We need 1,500 left-hand walls a year for a bench-top chiller, to let out part of its 400 m³/h of warm air and to hold a carrying handle. In mm from the bench under the middle of the cabinet's front (x right, y rearward, z up), the outer face is at x -123; the wall joins a bulkhead at y 32 at x -114, z 58, 250 and 345, and a rear panel at y 590 at x -114, z 58, 250 and 440, passes the base's upturned edge at x -121.5, z 22 to 44, supports the top cover's end lips at z 457.6 and stays under its side edge at z 460.5. A 7 mm grille pin, located by the bulkhead, crosses at x -114, z 211; the handle's body, 82.5 × 27.5 at y 513, z 419, brings 39.5 kg × 9.81 / 2 = 194 N, the fan ends at y 211, and no opening may pass a 12 mm finger.

Air must get out here while fingers stay out. I form 54 louvres, three across and 18 high, each with a mouth 2.8 mm deep that faces down, so drips run past it. Together they open about 54 × 77 × 2.8 mm² = 116 cm². They start at y 275, behind the fan.

The wall is 1.2 mm DC01 steel, punched, folded and powder coated. Flanges of 16 mm at front and rear take the screws, so none shows on the side, and their upper ends support the cover. A 10 mm flange stiffens the top edge. The bottom edge stays plain, because the base's upturned edge backs it 0.3 mm behind.

The handle's opening is 83 × 28 mm, 0.25 mm clear all round. Its upper edge carries the lift at 194 N / (76 × 1.2 mm²), about 2 MPa.

The grille pin passes an 8.5 mm hole, wide enough to leave its location to the bulkhead.

CAD program (build123d, mm):

```python
"""Left side."""

from build123d import *

X, Y, Z = Vector(1, 0, 0), Vector(0, 1, 0), Vector(0, 0, 1)
CUT = Mode.SUBTRACT
BOTH = (-1, 1)
W = 246
D = 592
FLOOR = 22
T = 1.2
CLEAR_M4 = 4.5
BULKHEAD_Y = 32
SEAM_Z = 460
CASE_Y = BULKHEAD_Y - T
FLANGE = 16
AIR_Z = 211
STUD_X = 114
GUIDE_D = 7
LOUVRE_L, LOUVRE_W, LOUVRE_H = 82, 11, 4  # hoods with flat slopes
LOUVRE_PITCH, LOUVRE_COUNT, LOUVRE_Y, LOUVRE_Z = (88, 16), (3, 18), 404, 228.5
HANDLE_Y = 513
HANDLE_Z = 419
HANDLE_HOLE = (83, 28)


def at(point, axis=Z, across=None):
    return Plane(Vector(point), x_dir=across, z_dir=axis).location


GRILLE_PINS = [at((s * STUD_X, 0, AIR_Z), Y) for s in BOTH]
SIDE_FRONT, SIDE_REAR = ([at((s * STUD_X, y, z), way) for s in BOTH for z in (58, 250, top)] for y, way, top in ((CASE_Y, -Y, 345), (D, Y, 440)))


def block(xs, ys, zs, mode=Mode.ADD):
    with Locations([tuple(sum(span) / 2 for span in (xs, ys, zs))]):
        Box(*(abs(b - a) for a, b in (xs, ys, zs)), mode=mode)


def outline(points, plane):
    with BuildSketch(plane) as sketch:
        Polygon(*points, align=None)
    return sketch.sketch


def holes(places, d):
    with Locations(*places):
        Cylinder(d / 2, 12, mode=CUT)


def tray(w, h, t=T, **flanges):
    """A sheet w x h outside, with flanges (height, length) folded up at the named sides."""
    r = 2 * t
    xs = (-w / 2 + r * ("left" in flanges), w / 2 - r * ("right" in flanges))
    ys = (-h / 2 + r * ("bottom" in flanges), h / 2 - r * ("top" in flanges))
    sides = {"right": (0, w, ys), "top": (90, h, xs), "left": (180, w, ys), "bottom": (270, h, xs)}
    with BuildPart() as sheet:
        block(xs, ys, (0, t))
        for side, (height, length) in flanges.items():
            angle, size, (a, b) = sides[side]
            plane = Plane.XZ.rotated((0, 0, angle))
            with BuildSketch(plane), Locations((size / 2 - r, r)):
                Circle(r)
                Circle(t, mode=CUT)
                Rectangle(r, r, align=(Align.MIN, Align.MAX), mode=Mode.INTERSECT)
            extrude(amount=min(length, b - a) / 2, both=True)
            with BuildSketch(plane), Locations((size / 2, r)):
                Rectangle(t, height - r, align=(Align.MAX, Align.MIN))
            extrude(amount=length / 2, both=True)
    return sheet.part


def side_blank(side):
    """A side panel before its louvres are formed; side is 1 on the right, -1 on the left."""
    length, height = D - CASE_Y, SEAM_Z - FLOOR
    upright = (FLANGE, height - 4 * T)
    with BuildPart() as panel:
        add(at((side * W / 2, CASE_Y + length / 2, FLOOR + height / 2), X * -side, Y * -side)
            * tray(length, height, left=upright, right=upright, top=(10, length - 32)))
        with Locations((side * W / 2, HANDLE_Y, HANDLE_Z)):
            Box(2 * T, *HANDLE_HOLE, mode=CUT)
        holes(SIDE_FRONT + SIDE_REAR, CLEAR_M4)
        holes([Pos(Y * CASE_Y) * p for p in GRILLE_PINS], GUIDE_D + 1.5)
    return panel.part


side = -1

l, w, h = LOUVRE_L / 2, LOUVRE_W / 2, LOUVRE_H
with BuildPart() as hood:
    extrude(outline([(-w, 0), (w, 0), (-w, h)], Plane.YZ), l, both=True)
    extrude(outline([(-l, 0), (l, 0), (l - h, h), (h - l, h)], Plane.XZ), w, both=True, mode=Mode.INTERSECT)
with BuildPart() as panel:
    add(side_blank(side))
    for x, mode in ((W / 2, Mode.ADD), (W / 2 - T, CUT)):
        with Locations(at((side * x, LOUVRE_Y, LOUVRE_Z), X * side, Y * side)), GridLocations(*LOUVRE_PITCH, *LOUVRE_COUNT):
            add(hood.part, mode=mode)

result = panel.part
```
